Our clockwise propeller blade is glass-filled nylon (PA6-GF30) and too thick to mould in one go without voids. I need an inner piece, made first, that the blade is then moulded over.

The finished blade, by radius from the rotor's axis:
- eye at 42: 40 mm across, 14 mm high, 12 mm bore
- 47: chord 36, thickness 13, pitch 0°
- 160: chord 96, thickness 9.4, pitch 18°
- 255: chord 111, thickness 8.5, pitch 16°
- 360: chord 91, thickness 7.4, pitch 14°
- 520: chord 70, thickness 6.1, pitch 10.5°
- 580: chord 62, thickness 5.6, pitch 9.5°, thinner beyond

The inner piece follows the blade's twist and camber. It must stay in the middle of the blade's mould under injection pressure. The whole blade pulls 5.1 kN at its eye. Quantity: 2,000 a year.

Splitting the thickness is the aim, so the core takes 40 % of it and leaves 30 % for the second shot on each face. At the root that makes 5.2 mm of core under 3.9 mm of cover. The core's eye is 33 mm across and 5.4 mm high inside the 14 mm eye, which leaves 4.3 mm above and below.

It runs out to 580 mm radius. Beyond that the blade is thin enough for one shot. Across the chord it fills only the thick part and stops short of both edges, so the second shot closes round it.

Pips 4 mm in diameter stand on both faces at six radii from 160 to 570 mm, and three more on each face of the eye, 4.3 mm high on a 22 mm circle. They reach the finished surface and hold the core off the second mould from end to end. With pips from 160 to 520 mm only, the eye would lie 118 mm inboard of the first and could slide along the mould's bore pin: 0.1 bar more on one face would bend it 4 mm or more off the middle, of the 4.3 mm that it has. The tip would run 60 mm past the last pips, with 1.7 mm of room on each face.

The core is injection-moulded in the same PA6-GF30, gated at the eye, so both shots shrink alike.

CAD program (CadQuery, mm):

```python
"""Blade core clockwise. The origin is the middle of the eye, 42 mm from the rotor's axis; x runs out along the blade, z up."""

import math
import cadquery as cq

BLADE_PIVOT = 42
EYE_D = 40
EYE_H = 14
BUSH_D = 12
WASHER_D = 30
EYE_RUN_OUT = 2  # beyond its washers the eye falls by so much to the neck
BLADE_ROWS = ((47, 18, -18, 0, 13, 0, 5.5, 0.5), (66, 16, -18, 5, 12.5, 0, 5.5, 0.48), (90, 18, -29, 13, 11, 0, 4, 0.4), (120, 21, -51, 17, 10, -1, 2, 0.34),
              (160, 24, -72, 18, 9.4, -1.5, 1.2, 0.28), (205, 26, -83, 17, 9, -1.5, 1, 0.24), (255, 27, -84, 16, 8.5, -1, 1, 0.21), (305, 28, -77, 15, 8, -0.5, 1, 0.19),
              (360, 29, -62, 14, 7.4, 0, 1, 0.17), (440, 30, -51, 12, 6.5, 0.5, 1, 0.16), (520, 30, -40, 10.5, 6.1, 1, 1, 0.16), (580, 30, -32, 9.5, 5.6, 1, 1, 0.16),
              (615, 29, -29, 8.5, 5, 0, 1, 0.18), (638, 10, -31, 8, 3.8, -5, 1, 0.25), (652, -13, -35, 7, 2.6, -13, 1, 0.3), (661, -30, -39, 7, 1.6, -21, 1, 0.3))
CAMBER = 0.03  # highest at a third of the chord and flat at the tail, so that the air hardly twists the blade
CORE_ROWS, CORE_SHARE, CORE_EYE = 12, 0.4, (33, 5.4)  # the thick sections are moulded in two shots, so that they have no voids: the first fills this share of their thickness
CORE_PIP_D, CORE_PIP_ROWS = 4, (4, 6, 8, 9, 10)  # pips hold the core in the middle of the second mould
EYE_PIP_CIRCLE, EYE_PIP_ANGLES, TIP_PIP = 22, (60, 180, 300), 570  # more pips hold its ends: three in the eye, and one at this radius
BLADE_CONE, BLADE_STEPS = 1, (0, 0.05, 0.16, 0.3, 0.5, 0.75, 1)  # the cone eases the root in flight, and keeps a sagging tip off the arm
SIDES = (1, -1)


def tan(degrees):
    return math.tan(math.radians(degrees))


def blade_line(row, way, t, face):
    """A point of a blade's section: t runs from the leading edge, 0, to the trailing edge, 1; face is 1 above, -1 below, 0 the camber line."""
    radius, lead, trail, pitch, thick, droop, edge, crest = row
    y = lead + (trail - lead) * t
    swell = (t / crest * ((1 - t) / (1 - crest)) ** (1 / crest - 1)) ** 0.6
    z = (radius - BLADE_ROWS[0][0]) * tan(BLADE_CONE) + droop + y * tan(pitch) + 27 / 4 * CAMBER * (lead - trail) * t * (1 - t) ** 2 * min(pitch / 6, 1)
    return cq.Vector(radius - BLADE_PIVOT, way * y, z + face * (edge + (thick - edge) * swell) / 2)


def blade_section(row, way, share=1, start=0, end=1):
    """The section, or a share of its thickness over a part of its chord."""
    upper, lower = ([blade_line(row, way, start + t * (end - start), face * share) for t in BLADE_STEPS] for face in SIDES)
    return cq.Wire.assembleEdges([
        cq.Edge.makeSpline(upper, parameters=list(BLADE_STEPS)),
        cq.Edge.makeLine(upper[-1], lower[-1]),
        cq.Edge.makeSpline(lower[::-1], parameters=[1 - t for t in reversed(BLADE_STEPS)]),
        cq.Edge.makeLine(lower[0], upper[0]),
    ])


def blade_eye(d, high):
    """Drafted from its middle, with a land for the gate."""
    r = d / 2
    land = cq.Workplane("YZ", origin=(0.3 - r, 0, 0)).rect(d, 2 * high).extrude(-r)
    return (
        cq.Workplane("XZ")
        .polyline([(0, -high / 2), (r - 0.4, -high / 2), (r, 0), (r - 0.4, high / 2), (0, high / 2)])
        .close()
        .revolve(360, (0, 0, 0), (0, 1, 0))
        .cut(land)
    )


def whole_blade(way):
    """Solid from eye to tip; the eye holds 5.1 kN at top speed."""
    r = EYE_D / 2
    blade = blade_eye(EYE_D, EYE_H)
    for face in SIDES:
        top = face * EYE_H / 2
        blade = blade.cut(
            cq.Workplane("XZ", origin=(0, r, 0))
            .polyline([(WASHER_D / 2, top), (r, top - face * EYE_RUN_OUT), (r, top)])
            .close()
            .extrude(EYE_D)
        )
    return (
        blade
        .union(cq.Workplane(obj=cq.Solid.makeLoft([blade_section(row, way) for row in BLADE_ROWS])))
        .cut(cq.Workplane("XY").cylinder(EYE_H, BUSH_D / 2))
    )


def core_blank(way):
    """The first shot, with its pips too long."""
    sections = [blade_section(row, way, CORE_SHARE, row[-1] / 4, min(0.88, 2.3 * row[-1])) for row in BLADE_ROWS[:CORE_ROWS]]
    core = blade_eye(*CORE_EYE).union(cq.Workplane(obj=cq.Solid.makeLoft(sections, True)))

    for row in (BLADE_ROWS[n] for n in CORE_PIP_ROWS):
        pip = blade_line(row, way, row[-1], 0)
        core = core.union(cq.Workplane("XY", origin=pip.toTuple()).cylinder(EYE_H, CORE_PIP_D / 2))

    inner, outer = (blade_line(row, way, row[-1], 0) for row in BLADE_ROWS[CORE_ROWS - 2:CORE_ROWS])
    tip = inner + (outer - inner) * ((TIP_PIP - BLADE_PIVOT - inner.x) / (outer.x - inner.x))
    eye_pips = [
        cq.Vector(EYE_PIP_CIRCLE / 2 * math.cos(math.radians(angle)), EYE_PIP_CIRCLE / 2 * math.sin(math.radians(angle)), 0)
        for angle in EYE_PIP_ANGLES
    ]
    for pip in (tip, *eye_pips):
        core = core.union(cq.Workplane("XY", origin=pip.toTuple()).cylinder(2 * EYE_H, CORE_PIP_D / 2))
    return core


way = -1

result = whole_blade(way).intersect(core_blank(way))
```
